- Closes the inner side of a paper tractor, supports the paper beside the belt and steadies the unit on the printer's guide shaft and rail.
- Datum: drive axis on this part's belt-side face; x toward the guide shaft, y away from the paper, z toward the outer frame (mm).
- Outer frame plate: z 8.6 to 11, with shoes that reach z 0, where this part seats. Windows 2.2 × 3.6, centred (16.6, 4.5) and (31.4, −5.1); slot for a ⌀3 dowel at (13.2, −3), in a boss from z 8.6 down to 0.
- Pulley hub: ⌀12, reaching z −2.4.
- Guide shaft: ⌀7 at x 44.75. The idler's journal round it has a ⌀11.8 bore and ends at z 0.6, the idler at z 0.7.
- Lock lever: its face, turned −17°, must stop against this part at (32.7, 3.4), z 15.9 to 17.9, pushing with up to 115 N. The outer frame can back the stop there.
- Rail foot: x 37 to 43, y 14 to 18, sloping 16°.
- Belt's paper face: y −10.7.
- Fits without tools; 100,000 a year.

This part has to align two bearings and close the unit without screws. It is injection moulded in polycarbonate, with all its long features along the draw.

A spigot in the idler's journal and a dowel in the slot fix its position. Two snap hooks with 1.2 mm stems catch about 0.7 mm of the outer plate. Over 11 mm of length the strain is 1.5 × 1.2 × 0.7 / 11² = 1 %. Openings in the plate let the mould form the undersides of the barbs.

The lever's stop is a tapered square peg, 3.6 mm at its root and 3.3 mm at its tip. Shear at the tip is 115 / 3.3² = 11 MPa; the outer frame takes the bending.

Behind the 2.2 mm plate, a tray with 1.7 mm walls supports the paper. Its guide bore is tightest, 7.15 mm, at the far end, for a long sliding base. Three fingers run along the rail, to 12.6 mm past the tray.

The model, in CadQuery:

```python
"""Inner frame. X and Y are the brief's; Z 0 lies 17.7 mm from the datum face, toward the outer frame."""

import math

import cadquery as cq

LEAST_DRAFT = 0.5
PLAY = 0.2
EDGE = 0.2
PIN_PITCH = 12.7
PINS, TEETH_PER_PIN, WHEEL_TEETH = 12, 4, 20  # five pins, 63.5 of paper, a turn
TOOTH_PITCH = PIN_PITCH / TEETH_PER_PIN
RUN = (PINS * PIN_PITCH - WHEEL_TEETH * TOOTH_PITCH) / 2
TAKE_UP = 0.3  # uses up the wheels' bearing play, and leaves about 2 N of tension in the belt
CENTRES = RUN + TAKE_UP
FLOOR = -6.7
INNER = -17.7
LEFT = -12.7
RIGHT = 57.8
BOTTOM = -10.4
WALL = 1.7
HUB_D = 12
BEARING_R, BEARING_LEAD_IN = (HUB_D + PLAY) / 2, 0.4
JOURNAL_BORE_R = 5.9
THRUST_R = 7.9
THRUST = 0.5
POST = [(-2.5, 9), (2.7, 9), (2.7, 18.7, 0.8), (-2.5, 17, 0.8)]
# two overlapping hooks, which meet in a sharp inner corner at (36.6, 13.8)
HOOKS = [[(32.6, 9), (37.7, 10.1), (35.5, 17.5, 0.3), (39.3, 18.5, 0.7), (38.6, 20.7, 0.9), (32.6, 18.3, 1.2)],
         [(33.2, 9), (47.9, 9), (47.9, 20, 1.6), (42.1, 20, 0.5), (43.4, 15.8, 0.3), (33.2, 12.8)]]
GUIDE_D = 7.15  # slides on the printer's 7 mm guide shaft
SLEEVE_R = 5.1
PIVOT_TO_GUIDE = 19.6
PIVOT_X = CENTRES - PIVOT_TO_GUIDE
TRAY_TOP, TRAY_R, HEEL_R, TRAY_BACK, PLATE, BEVEL = 13.3, 9.5, 5.5, -29.8, 2.2, 0.5
LEDGE, LEDGE_BACK = [(57, -5.8), (61.5, -4.3, 0.5), (60.5, -2.6, 0.6), (57, -2.3)], -27
FINGER_ROOT, FINGER_TIPS = 11.8, -42.4
FINGERS = [[(0.6, FINGER_ROOT), (2.7, FINGER_ROOT), POST[2], (0.6, 18, 0.5)],
           [(34.8, FINGER_ROOT), (36.6, FINGER_ROOT), (36.6, 13.8), *HOOKS[0][2:5], (33.6, 18.7, 0.8)],
           [(45.9, FINGER_ROOT), (47.9, FINGER_ROOT), *HOOKS[1][2:4], (42.8, 18), (45.9, 18, 0.6)]]
BLADE_BOTTOM, BLADE_CORNER = -7.6, 2
# the blade's straight part and its bent foot, which overlap
BLADE = [[(56.2, -6.5), (57.6, -5), (57.6, -2.4), (56.2, -2.4)],
         [(55.7, -7.1), (56.9, BLADE_BOTTOM), (57.6, -5.6), (57.6, -3.5), (56.7, -3.5)]]
BLADE_RIB = (53.2, -5.6, 56.6, -4.3)
SNAPS = [(17, 4.5, 1), (31, -5.1, -1)]  # x, y, the barb's side
SNAP_THICK, SNAP_WIDTH, BARB, BARB_HEIGHT, BARB_WINDOW = 1.4, 3.2, 0.6, 2.4, 2.3
PEG = 3.6
PEG_CORNER = 0.8
PEG_FRONT = 0.2
SPIGOT = 3
DOWEL_AT = (13.2, -3)
DOWEL_D = 3
DOWEL_LENGTH = 4
SWING = 17
FLANGE_UNDER = 5.4  # the free lever stops with this face flat on the peg


def outline(corners):
    """Sketches a closed outline of lines and rounded corners."""
    points = [corner[:2] for corner in corners]
    sketch = cq.Sketch().polygon([*points, points[0]])
    for x, y, radius in (c for c in corners if len(c) == 3):
        sketch = sketch.vertices(cq.selectors.NearestToPointSelector((x, y, 0))).fillet(radius).reset()
    return sketch


def span(x0, y0, x1, y1, radius=0):
    """The corners of a rectangle."""
    return [(x, y, radius) if radius else (x, y) for x, y in ((x0, y0), (x1, y0), (x1, y1), (x0, y1))]


def block(x, y, width, height, radius=0):
    """The corners of a rectangle about its centre."""
    return span(x - width / 2, y - height / 2, x + width / 2, y + height / 2, radius)


def drafted(corners, z, amount, angle=LEAST_DRAFT):
    """Extrudes an outline from level z so that it narrows by the draft angle."""
    return cq.Workplane(origin=(0, 0, z)).placeSketch(outline(corners)).extrude(amount, taper=angle)


def drafted_disc(x, y, z, radius, height, angle=LEAST_DRAFT):
    """A round boss or core that narrows upward by the draft angle."""
    end = radius - height * math.tan(math.radians(angle))
    return cq.Workplane(obj=cq.Solid.makeCone(radius, end, height, cq.Vector(x, y, z)))


def tray(inset=0):
    """The corners of the inner frame's rounded outline."""
    x0, x1, y0, y1 = LEFT + inset, RIGHT - inset, BOTTOM + inset, TRAY_TOP - inset
    return [(x0, y0, HEEL_R - inset), (x1, y0, HEEL_R - inset), (x1, y1, TRAY_R - inset), (x0, y1, TRAY_R - inset)]


face, floor = INNER - BEVEL, INNER - PLATE

# tray that carries the paper, and its ledge
frame = drafted(tray(), face, TRAY_BACK - face).union(drafted(LEDGE, face, LEDGE_BACK - face))

# plate with a bevelled edge, and with a post and hooks that ride on the printer's rail
for corners in (POST, *HOOKS):
    frame = frame.union(drafted(corners, face, floor - face))
for corners in (tray(), LEDGE, POST, *HOOKS):
    frame = frame.union(drafted(corners, face, BEVEL, 30))

# the tray's hollow, round a sleeve for the guide shaft
sleeve = drafted_disc(CENTRES, 0, TRAY_BACK, SLEEVE_R, floor - TRAY_BACK, -LEAST_DRAFT)
frame = frame.cut(drafted(tray(WALL), TRAY_BACK, floor - TRAY_BACK).cut(sleeve))

# three fingers along the printer's rail, and a blade at the end
for corners in FINGERS:
    frame = frame.union(drafted(corners, face, FINGER_TIPS - face).faces("<Z").edges().fillet(EDGE))
for corners in BLADE:
    frame = frame.union(drafted(corners, TRAY_BACK, FINGER_TIPS - TRAY_BACK))
frame = frame.cut(
    cq.Workplane("YZ", origin=(RIGHT, BLADE_BOTTOM, FINGER_TIPS))
    .polyline([(0, 0), (BLADE_CORNER, 0), (0, BLADE_CORNER)])
    .close()
    .extrude(-2 * WALL)
)

# a rib inside the blade, which runs out toward its tip
frame = frame.union(drafted(span(*BLADE_RIB), floor, FINGER_TIPS + BLADE_CORNER - floor))
frame = frame.cut(
    cq.Workplane("XZ")
    .polyline([(BLADE_RIB[0], TRAY_BACK), (BLADE_RIB[0], FINGER_TIPS), (BLADE[0][0][0], FINGER_TIPS)])
    .close()
    .extrude(-BLADE_RIB[1])
)

# the idler's thrust ring, a spigot in its journal, the dowel, the lever's stop peg and two snap hooks
frame = frame.union(drafted_disc(CENTRES, 0, INNER, THRUST_R, THRUST))
for centre, radius, height, edge in (((CENTRES, 0), JOURNAL_BORE_R, SPIGOT, 2 * EDGE),
                                     (DOWEL_AT, DOWEL_D / 2, DOWEL_LENGTH, 3 * EDGE)):
    frame = frame.union(drafted_disc(*centre, INNER, radius, height).faces(">Z").edges().fillet(edge))
peg = (
    drafted(block(6.2, FLANGE_UNDER - PEG / 2 + 0.1, PEG, PEG, PEG_CORNER), INNER, PEG_FRONT - INNER)
    .faces(">Z")
    .edges()
    .fillet(1.5 * EDGE)
    .rotate((0, 0, 0), (0, 0, 1), -SWING)
    .translate((PIVOT_X, 0, 0))
)
frame = frame.union(peg)
for x, y, side in SNAPS:
    snap = drafted(block(x + side * (BARB + PLAY) / 2, y, SNAP_THICK + BARB + PLAY, SNAP_WIDTH),
                   INNER, FLOOR + BARB_HEIGHT - INNER)
    slope = (
        cq.Workplane(cq.Plane((x + side * SNAP_THICK / 2, y, FLOOR), (side, 0, 0), (0, -side, 0)))
        .polyline([(BARB + PLAY, 2 * PLAY), (BARB + PLAY, BARB_HEIGHT), (-PLAY, BARB_HEIGHT)])
        .close()
        .extrude(SNAP_WIDTH / 2, both=True)
    )
    frame = frame.union(snap.cut(slope))

# the windows through which the undersides of the two barbs are moulded
for x, y, side in SNAPS:
    window = block(x + side * (SNAP_THICK + BARB_WINDOW - PLAY) / 2, y, BARB_WINDOW + PLAY, SNAP_WIDTH + BARB)
    frame = frame.cut(drafted(window, floor, FLOOR + PLAY / 2 - floor))

# the pulley's bearing
frame = (
    frame.copyWorkplane(cq.Workplane(origin=(0, 0, INNER)))
    .pushPoints([(0, 0)])
    .cskHole(2 * BEARING_R, 2 * (BEARING_R + BEARING_LEAD_IN), 82, PLATE)
)

# the bore for the guide shaft: narrowest at its far end, so that the tractor slides on a long base
frame = frame.cut(drafted_disc(CENTRES, 0, TRAY_BACK, GUIDE_D / 2, INNER + SPIGOT - TRAY_BACK, -LEAST_DRAFT))

result = frame
```
